A bench-top labware store turns its nine lift-out racks on this piece, which is also the large wheel of the belt drive. We need 100 a year, for a dry laboratory.

Datum: the turning axis and the underside.
- Spindle below: spigot 30 mm, 6 mm high; six M5 threads on radius 27 mm, 60 deg apart.
- Belt: HTD 3M, 9 mm wide, its middle 7 mm above the underside, with 584 teeth. The motor's 28-tooth pulley must turn 20 times for one turn of the carousel.
- Racks: nine rails on top, 40 deg apart from 0 deg, each held by M3 screws from above at radii 167 and 223 mm.
- A sensor below looks up at radius 250 mm. It needs nine marks at 20 deg + 40 deg steps and a home mark at 185 deg, each closed by a cap with a 10 mm shank.
- Load: 42 kg at a mean radius of 195 mm; 5.2 N m from the belt.
- A passing handler limits the radius to 270 mm.

Twenty to one on a 28-tooth pulley asks for 560 teeth, which at 3 mm pitch makes a rim of 534 mm. That is large enough to carry the racks as well, so the grooves go straight into the plate's edge and no separate pulley is needed.

The thickness follows from the belt: 10 mm of toothed rim for a 9 mm belt, and a 2 mm flange below it, 538 mm across, that keeps the belt from dropping off. Together they make 12 mm, enough for full M3 threads under the rails.

It starts as a laser-cut round of 6061-T6. The router then cuts the 30 mm register, the index holes, the grooves and the flange in one set-up, because a rim that ran out against the bore would tighten and slacken the belt once a turn. Each groove's mouth is rounded by 0.3 mm to spare the belt's teeth.

The part in FreeCAD (millimetres):

```python
"""Disc."""

import math
import FreeCAD as App
import Part
from FreeCAD import Vector

SIDES = (-1, 1)
CLEAR = {2: 2.4, 3: 3.4, 4: 4.5, 5: 5.5, 8: 9}  # ISO 273 clearance holes
LEAD_IN = 0.4


def polar(radius, angle):
    return radius * math.cos(math.radians(angle)), radius * math.sin(math.radians(angle))


STATIONS = 9
DISC_T = 12
DISC_LIP_R, DISC_LIP_T = 269, 2  # a flange under the belt
HTD3 = {"pitch": 3, "land": 0.381, "groove": 1.9, "sunk": 0.33, "tip": 0.3}  # HTD 3M belt and grooves
DISC_TEETH = 560
SPINDLE_PILOT = 30
DISC_SCREWS = [polar(27, 60 * k) for k in range(6)]
INDEX_R = 250
INDEX_D = 10
INDEX_HOLES = [polar(INDEX_R, a) for a in (*range(20, 360, 360 // STATIONS), 185)]  # nine stations and a home mark
SEAT_R = 195
SEAT_SCREWS = 56


def bore(points, d, depth):
    return [Part.makeCylinder(d / 2, depth, Vector(x, y, 0)) for x, y in points]


def pulley_radius(belt, teeth):
    return teeth * belt["pitch"] / math.tau - belt["land"]


def grooves(belt, teeth):
    return [polar(pulley_radius(belt, teeth) - belt["sunk"], 360 * k / teeth) for k in range(teeth)]


def tip_angle(belt, teeth):
    """From a groove's middle to the centre of the radius at its mouth."""
    rim = pulley_radius(belt, teeth)
    a, b, apart = rim - belt["sunk"], rim - belt["tip"], belt["groove"] / 2 + belt["tip"]
    return math.degrees(math.acos((a * a + b * b - apart * apart) / (2 * a * b)))


def round_toothed(belt, teeth, z=0):
    """A pulley's rim with round grooves, one of them on +x, and a radius on each tooth's tips."""
    rim, r, tip, half, step = pulley_radius(belt, teeth), belt["groove"] / 2, belt["tip"], tip_angle(belt, teeth), 360 / teeth

    def at(radius, angle):
        return Vector(*polar(radius, angle), z)

    edges = []
    for k, (x, y) in enumerate(grooves(belt, teeth)):
        a, centre = k * step, Vector(x, y, z)
        flanks, middles, tops = [], [], []
        for s in SIDES:
            corner, top = at(rim - tip, a + s * half), at(rim, a + s * half)
            flank = centre + (corner - centre).normalize() * r
            flanks.append(flank)
            middles.append(corner + (flank + top - corner * 2).normalize() * tip)
            tops.append(top)
        edges.append(Part.Arc(tops[0], middles[0], flanks[0]).toShape())
        edges.append(Part.Arc(flanks[0], at(rim - belt["sunk"] - r, a), flanks[1]).toShape())
        edges.append(Part.Arc(flanks[1], middles[1], tops[1]).toShape())
        edges.append(Part.Arc(*[at(rim, a + turn) for turn in (half, step / 2, step - half)]).toShape())
    return Part.Face(Part.Wire(edges))


SEAT_SCREWS_AT = [polar(SEAT_R + s * SEAT_SCREWS / 2, 360 / STATIONS * k) for k in range(STATIONS) for s in SIDES]

disc = Part.makeCylinder(DISC_LIP_R, DISC_LIP_T)
disc = disc.fuse(round_toothed(HTD3, DISC_TEETH, DISC_LIP_T).extrude(Vector(0, 0, DISC_T - DISC_LIP_T)))
disc = disc.cut(Part.makeCylinder(SPINDLE_PILOT / 2, DISC_T))
disc = disc.cut(Part.makeCone(SPINDLE_PILOT / 2 + LEAD_IN, SPINDLE_PILOT / 2, LEAD_IN))
disc = disc.cut(
    bore(DISC_SCREWS, CLEAR[5], DISC_T)
    + bore(SEAT_SCREWS_AT, 3, DISC_T)
    + bore(INDEX_HOLES, INDEX_D, DISC_T)
)

result = disc
Part.show(result)
```
